The upper edge of a wire basket keeps tall goods in and carries movable dividers along its sides. Their clips snap onto a 4.5 mm wire with its axis at x = ±141.5, z = 80 mm (from the middle of the plan and the cabinet floor) and slide along it. Six uprights stand against it inside. At the front, a pull handle fills x = ±66.25 up to z = 84.25 and must stay free for the hand. A level bar, 163.5 mm long, needs holding at both ends at y = -207.5, z = 60, and a ring of 4.5 mm wire with its axis at y = -203, z = 51 needs support from the front. The basket's lowest ring has its top at z = 25.75, below the bar. The rear may reach y = 225. Yearly number: 60,000, for damp cabinets.

The front has to stay open for the handle, so the rim isn't a closed ring. It is one 4.5 mm S355 wire that runs round the back and sides, turns in at the front, and bends down at x = ±84 as two posts.

The posts solve the other demands too. Their inner faces are 163.5 mm apart, which fits the bar. Their rear faces, at y = -205.25, touch the ring behind. Their square ends stand on the lowest ring at z = 25.75 and are welded there. Between post and handle 15.5 mm stays free.

The sides run straight between 8 mm corner bends, so the clips can slide. The bends into the posts have a 14 mm radius. The back lies at y = 207.5.

A wire former makes the piece from coil in one go, and as the ends become posts, it needs no butt seam of its own. It is chrome plated after the basket is welded.

CAD program (CadQuery, mm):

```python
"""Top rim."""

import cadquery as cq

WIRE = 4.5  # rim, ring, frame and tie bar
WIDTH, DEPTH = 283, 415
SIDE, FRONT, BACK = WIDTH / 2, -DEPTH / 2, DEPTH / 2
FRAME_Z = 23.5
RIM_Z = 80
CORNER_R = 8
ARCH_R = 14
POST_X = 84


def both_sides(half):
    """The centre line of a bent piece, as (corner, bend radius), mirrored about x = 0."""
    return [((-x, y, z), r) for (x, y, z), r in reversed(half)] + half


RIM_PATH = both_sides([
    ((SIDE, BACK, RIM_Z), CORNER_R), ((SIDE, FRONT, RIM_Z), CORNER_R),
    ((POST_X, FRONT, RIM_Z), ARCH_R), ((POST_X, FRONT, FRAME_Z + WIRE / 2), 0)])


def centre_line(path):
    """Straight runs joined by tangent arcs; every bend is a right angle."""
    points = [cq.Vector(*p) for p, r in path]
    radii = [r for p, r in path]
    edges = []
    start = points[0]
    for before, corner, after, r in zip(points, points[1:], points[2:], radii[1:]):
        bend_start = corner + (before - corner).normalized() * r
        bend_end = corner + (after - corner).normalized() * r
        edges.append(cq.Edge.makeLine(start, bend_start))
        edges.append(cq.Edge.makeTangentArc(bend_start, corner - bend_start, bend_end))
        start = bend_end
    edges.append(cq.Edge.makeLine(start, points[-1]))
    return cq.Wire.assembleEdges(edges)


line = centre_line(RIM_PATH)

# The wire starts at the foot of a post, heading straight up
result = cq.Workplane("XY", origin=RIM_PATH[0][0]).circle(WIRE / 2).sweep(line)
```
